Three power semiconductors in the mains stage of a server power supply stand in a row on a circuit board and need cooling. Datum: the first one's screw, along the row; heights from the board; mm.

- Devices: M3 screws at 0, 25.5 and 44, all 22.35 high. Their backs form one plane, with a 0.3 insulating pad; bodies reach from 7.5 to 28.6 high.
- Heat: 19, 12 and 5 W at worst.
- Air: about 9 l/s through the whole case, along the row.
- Target: at most about 45 K above the passing air.
- Board: M3 screws from below at −10.5 and 47.5, 12 behind the pad.
- Free room: from −18 to 56 along the row, 30 high, 23.5 deep.
- Yearly need: 100,000.

The air runs along the row, so the fins should too, and that makes the part a constant section: aluminium 6063-T6, extruded, sawn to 70 mm, drilled and tapped.

A 4.5 mm spine stands against the devices. It spreads the heat from the 19 W device toward the cooler end and gives the M3 screws their thread. Six fins, 1 mm thick at a 4.1 mm pitch, reach back to 22 mm. With the base plate they form six channels, each 3.1 mm high and 17.5 mm deep. I estimate 1.2 K/W, so 36 W gives 43 K. That is close to the target and must be measured.

The device screws come through the spine midway between two fins, so a drill or a long screw meets no fin.

The sink is 29 mm high, 1 mm less than the room. It stands on one foot 6 mm wide, with the rest 3 mm above the board. The two board screws thread up through the foot and the base plate.

The model, in FreeCAD:

```python
"""PFC heat sink.

The row runs along y, with the first device's screw at y = 128.5.
x = 0 is the spine's face on the pad, and z = 0 is the top of the board.
"""

import FreeCAD as App
import Part
from FreeCAD import Vector

M3 = 3
SINK_SPINE = 4.5
SINK_W = 22
SINK_H = 29
SINK_FOOT = 6
SINK_LIFT = 3
FOOT_X = 12
FIN_T = 1
FIN_PITCH = 4.1
FINS = 6
SINK_BASE, TAP_Z = SINK_H - FINS * FIN_PITCH, SINK_H - 1.5 * FIN_PITCH - FIN_T / 2
BRIDGE_Y = 128.5
BOOST_Y = 154
DIODE_Y = 172.5
PFC_SINK = dict(ends=(112, 182), taps=(BRIDGE_Y, BOOST_Y, DIODE_Y), feet=(118, 176))


def make_sink(ends, taps, feet):
    length = ends[1] - ends[0]
    gap = FIN_PITCH - FIN_T

    block = Part.makeBox(SINK_W, length, SINK_H - SINK_LIFT, Vector(0, ends[0], SINK_LIFT))
    foot = Part.makeBox(
        SINK_FOOT, length, SINK_LIFT, Vector(FOOT_X - SINK_FOOT / 2, ends[0], 0)
    )
    gaps = [
        Part.makeBox(
            SINK_W - SINK_SPINE,
            length,
            gap,
            Vector(SINK_SPINE, ends[0], SINK_BASE + k * FIN_PITCH),
        )
        for k in range(FINS)
    ]
    sink = block.fuse(foot).cut(gaps).removeSplitter()
    long_edges = [e for e in sink.Edges if abs(e.tangentAt(e.FirstParameter).y) > 0.999]
    sink = sink.makeFillet(0.4, long_edges)

    tap_holes = [
        Part.makeCylinder(M3 / 2, SINK_SPINE + 1, Vector(0, y, TAP_Z), Vector(1, 0, 0))
        for y in taps
    ]
    foot_holes = [
        Part.makeCylinder(M3 / 2, SINK_BASE + 1, Vector(FOOT_X, y, 0)) for y in feet
    ]
    return sink.cut(tap_holes + foot_holes)


result = make_sink(**PFC_SINK)
Part.show(result)
```
